A small lock lever on a quadcopter needs a pin to turn on. Heights are from the top of the body's upper plate.

The plate is 1.5 mm thick with a 5 mm hole, and the block under it continues that hole for another 3 mm. The lever's underside must run at 5.6 mm. Its hub has a 5 mm bore through a web 6.5 mm thick, held to 0.05 mm either way. A wave washer, 5.3 mm in bore, 1 mm high when free and 0.5 mm when flat, goes under the hub to keep the lever where it is left. One M3 screw comes down through everything into the block; tightening it must never clamp the lever.

The lever pulls sideways with 323 N, 3 mm up. Wet weather is normal. Yearly need: 8,000.

The screw has to clamp the pin and leave the lever free, so the pin's own length must set the washer's room. That asks for a turned part. I use 6061-T6, anodised against wear and damp.

A 7 mm body stands 4.95 mm high and carries the washer on its shoulder. Above it a 4.95 mm spigot runs up 7.15 mm through the hub, and the screw's head seats on its end. That leaves 7.15 - 6.5 = 0.65 mm for the washer. With the spigot held to 0.02 mm, the room stays between 0.58 and 0.72 mm: always sprung, never flat.

Below, a pilot of the same diameter reaches 4.3 mm down, through the plate and 2.8 mm into the block, so the pull is taken by contact. Bending at its top is 323 x 3 = 970 N mm; with the 3.2 mm screw bore that is about 99 MPa, well inside the alloy's strength. Both tips are chamfered.

The part in build123d (millimetres):

```python
"""Lever post."""

from build123d import *

CLEAR = {2.5: 2.8, 3: 3.2}
LEVER_WEB = 6.5
LEVER_POST_D, LEVER_RISE = 7, 5.6  # rise: from the upper plate to the lever's underside
SPIGOT_D, PILOT_L, LEVER_POST_EDGE = 4.95, 4.3, 0.3  # spigot for the lever; the same below, through the plate into the block
WAVE_GAP = 0.65  # the wave washer's fitted height, at which it holds the lever wherever it is left
LEVER_POST_H = LEVER_RISE - WAVE_GAP
LEVER_POST_L = LEVER_RISE + LEVER_WEB
BASE = (Align.CENTER, Align.CENTER, Align.MIN)
HANG = (Align.CENTER, Align.CENTER, Align.MAX)

with BuildPart() as post:
    Cylinder(LEVER_POST_D / 2, LEVER_POST_H, align=BASE)
    Cylinder(SPIGOT_D / 2, LEVER_POST_L, align=BASE)
    Cylinder(SPIGOT_D / 2, PILOT_L, align=HANG)
    ends = post.edges().filter_by(GeomType.CIRCLE).sort_by(Axis.Z)
    chamfer([ends[0], ends[-1]], LEVER_POST_EDGE)
    Hole(CLEAR[3] / 2)

result = post.part
```
